- Main body of a 1U server's removable front cover; passes 17 l/s of cooling air and stops a 6 mm ball.
- Datum, mm: x from the middle, y from mid-height, z forward from the seating plane.
- Rack limit: 482.6 × 43.66.
- Server's steel tongues: x ±220.5 to ±222. Their horns (|y| 13 to 19.5, outer corners chamfered 3) stand 15.5 high above, 12.5 below; find them from 3 off.
- Rack screw heads, 9.5 × 3.7: x ±232.55, y 0 and ±15.9.
- Buttons, fitted from behind: 3 × 26 pins along y at x ±222, z 18.5. Flush pads 30.2 wide, from x 192 (z 32.1) to 211.6 (z 27.2). Springs, 6.5 across, push forwards 11 outboard of the pins.
- Trim strip on z 37: seven 3 mm pegs, 50.85 apart, y −9.3 at the middle, then −6.2 and −9.3 in turn; thin feet midway between.
- Loads: palm 100 N on the strip; 240 N rearwards per pin.
- V-0; 30,000 a year.

Air, guides, pivots and trim supports all meet in this piece, so I mould it in PC-ABS V0, drawn square to the face with no slides.

- The face is 2.5 mm, flat at z 37 and sloping at the ends to lie flush with the pads. Walls are 2 mm with 1° of draft.
- Cells 4.5 mm across flats stop the ball and leave the honeycomb 50% open.
- Cross ribs, 1.5 mm thick, stand behind the strip's thin feet. Diagonals between them resist twist.
- Slots with 8.6 mm mouths catch the horns from 3.5 mm off. Their ends differ in height, so an inverted cover stops 2.5 mm proud.
- Pins lie in cradles open to the rear. Beside each cradle a boss takes a 3 mm screw, whose flange shuts the pin in against the rearward load.
- Scallops 4.5 mm deep inside the rim clear the outer screw heads.
- Each button window widens behind its front edge, because the pad's inboard edge swings about 0.5 mm towards it.

CAD program (build123d, mm):

```python
"""Shell."""

from math import atan, cos, degrees, dist, hypot, radians, sin, tan
from build123d import *

length, width = 482, 43.4  # within the rack 19 1U panel at the top of the moulding's tolerance
depth, end_depth, slope_run, edge_r, draft = 37, 20, 69, 0.5, 1
wall, face_wall, rib, rib_draft, root_r = 2, 2.5, 1.5, 0.5, 0.3
rack_holes, scallop, scallop_deep = (465.1, 31.75), (11.5, 10), 4.5
cell_af, column, row, columns, rows = 4.5, 5.65, 6.2, 32, 3
cell_depth, blind_depth = 6, 1.3
cell_edge_y, notch_y = 20.1, 21.1  # the outer cells leave a lip that fills, and the notches room for a tapered shut-off
blind_cells = [(31, 2), (31, 0), (31, -2), (30, 2.5), (30, 1.5)]
pierced_at, pierced_d = (31, 0.06), 3.6  # the middle blind cell has a hole in its floor
badge_columns, badge_rows, badge_high = (12.5, 23.5), (1, 3), 0.5  # land for a model badge
recess_at, recess_d, recess_land_d, recess_deep = (151, 11), 16, 23, 0.5  # plain round recess
tie_count, tie_pitch, tie_z, brace_y = 8, 9 * column, 7, 18  # cross ribs, and the diagonal ribs between them
window_x, window_l, window_w, window_r_out, window_r_in = 212.3, 21.6, 31.6, 5, 2
window_land = 0.7
relief_angle = 40
catch_x = 222
catch_t = 1.5
upper_horn, lower_horn = 15.5, 12.5  # their heights differ, so that the bezel won't latch upside down
guide_y, guide_z, guide_play, guide_mouth, guide_lead, horn_room = 14.5, 0.5, 0.4, 8.6, 5, 0.5
pivot_z = 18.5
seat_play = 0.1
pin_d = 3
hook_w = 10
boss_x, boss_y, boss_d, pilot_d, pilot_deep, stay_t = 218.2, 9.8, 6, 2.4, 6.5, 1.3
spring_at = 11
seat_d = 7.6
seat_deep = 0.6
pegs = [(9 * i, -1 if i % 2 else -1.5) for i in range(-3, 4)]  # in place of these cells
peg_d = 3
fit_along = 0.25
rise = (depth - end_depth) / slope_run
slope = degrees(atan(rise))
crease_x = length / 2 - slope_run


def face_z(x):
    return end_depth + rise * (length / 2 - x)


def on_grid(places):
    return [(i * column, j * row) for i, j in places]


ties = [(k - (tie_count - 1) / 2) * tie_pitch for k in range(tie_count)]
notches = [(i * column, y) for i in range(-columns, columns + 1, 2) for y in (-notch_y, notch_y)]
latch = Plane(Location((catch_x, 0, pivot_z), (0, slope, 0)))
pad_top = (face_z(catch_x) - pivot_z) * cos(radians(slope))
face_back = pad_top - face_wall * cos(radians(slope))
window_in = latch.to_local_coords(Vector(window_x, 0, face_z(window_x))).X - window_l
boss_z = pivot_z - pin_d / 2


def envelope(side=0, front=0):
    """The shell's outer form, less a side wall and a front wall."""
    half = [(crease_x, depth - front), (length / 2, end_depth - front), (length / 2, -1)]
    with BuildPart() as form:
        with BuildSketch():
            Rectangle(length - 2 * side, width - 2 * side)
        extrude(amount=depth + 1, taper=draft)
        with BuildSketch(Plane.XZ):
            Polygon(*half[::-1], *[(-x, z) for x, z in half], align=None)
        extrude(amount=width, both=True, mode=Mode.INTERSECT)
        fillet(form.edges().filter_by(lambda e: e.center().Z > 1 and abs(abs(e.center().X) - crease_x) > 1), root_r if side else edge_r)
    return form.part


def window_outline(inset=0):
    with BuildSketch() as outline:
        with Locations((window_in + window_l / 2, 0)):
            Rectangle(window_l - 2 * inset, window_w - 2 * inset)
        fillet(outline.vertices().group_by(Axis.X)[-1], window_r_out - inset)
        fillet(outline.vertices().group_by(Axis.X)[0], window_r_in - inset)
    return outline.sketch


def window(below=0, lean=0):
    """The window's outline drawn back through the face, leaning inboard."""
    with BuildPart() as opening:
        with BuildSketch(latch.offset(pad_top - below)):
            add(window_outline())
        extrude(amount=face_wall + 1, dir=(-sin(radians(lean)), 0, -cos(radians(lean))))
    return opening.part


def guide(horn):
    """A socket on the upper wall for a horn of the server's tongue; the slot's wide mouth draws the cover into line sideways as it is pushed on."""
    middle, slot = catch_x - catch_t / 2, catch_t / 2 + guide_play
    half = [(guide_mouth / 2, guide_z), (slot + (horn - guide_lead) * tan(radians(rib_draft)), guide_z + guide_lead), (slot, horn + horn_room)]
    with BuildPart() as socket:
        with BuildSketch(Plane.XY.offset(face_z(catch_x))):
            with Locations((middle, guide_y)):
                Rectangle(guide_mouth + 2 * rib, width / 2, align=(Align.CENTER, Align.MIN))
            with Locations((middle, guide_y + rib)):
                Rectangle(guide_mouth, width / 2, align=(Align.CENTER, Align.MIN), mode=Mode.SUBTRACT)
        extrude(amount=guide_z - face_z(catch_x), taper=rib_draft)
        with BuildSketch(Plane.XZ.offset(-guide_y)):
            Polygon(*[(middle + x, z) for x, z in half], *[(middle - x, z) for x, z in half[::-1]], align=None)
        extrude(amount=rib, both=True, mode=Mode.SUBTRACT)
    return socket.part


def latch_seats():
    """What stands behind one end of the face: bosses and cradles for the pivot pin, and the guides."""
    root, stay_x = face_z(boss_x), catch_x + (guide_mouth + rib - catch_t) / 2
    with BuildPart() as seats:
        # A boss, the cradle beside it, and a stay that ties them to the guide; the stay's end keeps the latch in the middle
        with BuildSketch(Plane.XY.offset(root)):
            with Locations((boss_x, boss_y)):
                Circle(boss_d / 2)
                Rectangle(stay_x - boss_x, rib, align=(Align.MIN, Align.CENTER))
            with Locations((stay_x, hook_w / 2 + seat_play)):
                Rectangle(stay_t, guide_y + rib / 2 - hook_w / 2, align=(Align.CENTER, Align.MIN))
        extrude(amount=boss_z - root, taper=rib_draft)
        with BuildSketch(Plane.XZ):
            with Locations((catch_x, pivot_z)):
                Circle((pin_d + seat_play) / 2)
                Rectangle(pin_d + seat_play, pin_d, align=(Align.CENTER, Align.MAX))
        extrude(amount=-guide_y, mode=Mode.SUBTRACT)
        mirror(about=Plane.XZ)
        add([guide(upper_horn), guide(lower_horn).mirror(Plane.XZ)])
        add(envelope(wall / 2, face_wall / 2), mode=Mode.INTERSECT)
    return seats.part


def ribs():
    """Cross ribs tie the long walls together and carry the trim strip's thin feet; diagonal ribs between them keep the shell from twisting."""
    cross = [(x, width, 90) for x in ties]
    lean = degrees(atan(2 * brace_y / tie_pitch))
    diagonal = [(x + tie_pitch / 2, hypot(tie_pitch, 2 * brace_y), (-1) ** k * lean) for k, x in enumerate(ties[:-1])]
    with BuildPart() as truss:
        for middle, span, angle in cross + diagonal:
            with BuildSketch(Pos(middle, 0, depth - face_wall)):
                Rectangle(span, rib, rotation=angle)
            extrude(amount=tie_z + face_wall - depth, taper=rib_draft)
        add(envelope(wall, face_wall), mode=Mode.INTERSECT)
    return truss.part


def cell(reach=cell_af):
    """One cell, as the drafted pin that forms it, cut off at y = reach."""
    with BuildPart() as pin:
        with BuildSketch():
            RegularPolygon(cell_af / 2, 6, major_radius=False)
            with Locations((0, reach)):
                Rectangle(2 * cell_af, 2 * cell_af, align=(Align.CENTER, Align.MAX), mode=Mode.INTERSECT)
        extrude(amount=cell_depth, taper=draft)
    return Pos(Z=depth) * Rot(Y=180) * pin.part


grid = [(i, j / 2) for i in range(-columns, columns + 1) for j in range(-2 * rows, 2 * rows + 1) if (i + j) % 2]
blind = blind_cells + [(-i, j) for i, j in blind_cells]
cells = [p for p in on_grid(c for c in grid if c not in blind + pegs) if dist(p, recess_at) > recess_land_d / 2]
inner = [p for p in cells if abs(p[1]) < cell_edge_y - cell_af / 2]
(x0, y0), (x1, y1), (x2, y2) = on_grid([*zip(badge_columns, badge_rows), pierced_at])
whole, outer = cell(), cell(cell_edge_y - rows * row)
with BuildPart() as shell:
    add(envelope())
    add(envelope(wall, face_wall), mode=Mode.SUBTRACT)
    seats = latch_seats()
    add([seats, seats.mirror(Plane.YZ)])
    # Windows for the buttons, seats for their springs
    with PolarLocations(0, 2):
        add(window(), mode=Mode.SUBTRACT)
        add(window(window_land, relief_angle), mode=Mode.SUBTRACT)
        with Locations(latch.location * Pos(spring_at, 0, face_back + seat_deep)):
            Cone(seat_d / 2 + seat_deep, seat_d / 2, 2 * seat_deep, align=(Align.CENTER, Align.CENTER, Align.MAX), mode=Mode.SUBTRACT)
    # Pilot holes for the latches' screws, scallops for the rack's
    with Locations((0, 0, boss_z)), GridLocations(2 * boss_x, 2 * boss_y, 2, 2):
        Cylinder(pilot_d / 2, 2 * pilot_deep, mode=Mode.SUBTRACT)
    with BuildSketch():
        with GridLocations(*rack_holes, 2, 2):
            SlotOverall(*scallop)
    extrude(amount=scallop_deep, taper=draft, mode=Mode.SUBTRACT)
    # Recess and round holes
    with Locations((*recess_at, depth)):
        Hole(recess_d / 2, recess_deep)
    with Locations(*on_grid(pegs)):
        Hole((peg_d + fit_along) / 2, depth)
    with Locations((x2, y2), (-x2, y2)):
        Hole(pierced_d / 2, depth)
    # Honeycomb: blind cells; outer cells, which end on top of the walls; open cells, and the notches where it runs off the edges
    with BuildPart(mode=Mode.PRIVATE) as dimples:
        with Locations(*on_grid(blind)):
            add(whole)
        add(envelope(0, blind_depth), mode=Mode.SUBTRACT)
    with BuildPart(mode=Mode.PRIVATE) as edge_pins:
        add([Pos(x, y) * Rot(Z=0 if y > 0 else 180) * outer for x, y in cells if (x, y) not in inner])
        add(envelope(0, face_wall + edge_r), mode=Mode.SUBTRACT)
    add([dimples.part, edge_pins.part, *[Pos(p) * whole for p in inner + notches]], mode=Mode.SUBTRACT)
    # Badge land and ribs
    with BuildPart():
        with Locations((x0, y0, depth - face_wall)):
            Box(x1 - x0, y1 - y0, face_wall + badge_high, align=Align.MIN)
        add(ribs())

result = shell.part
```
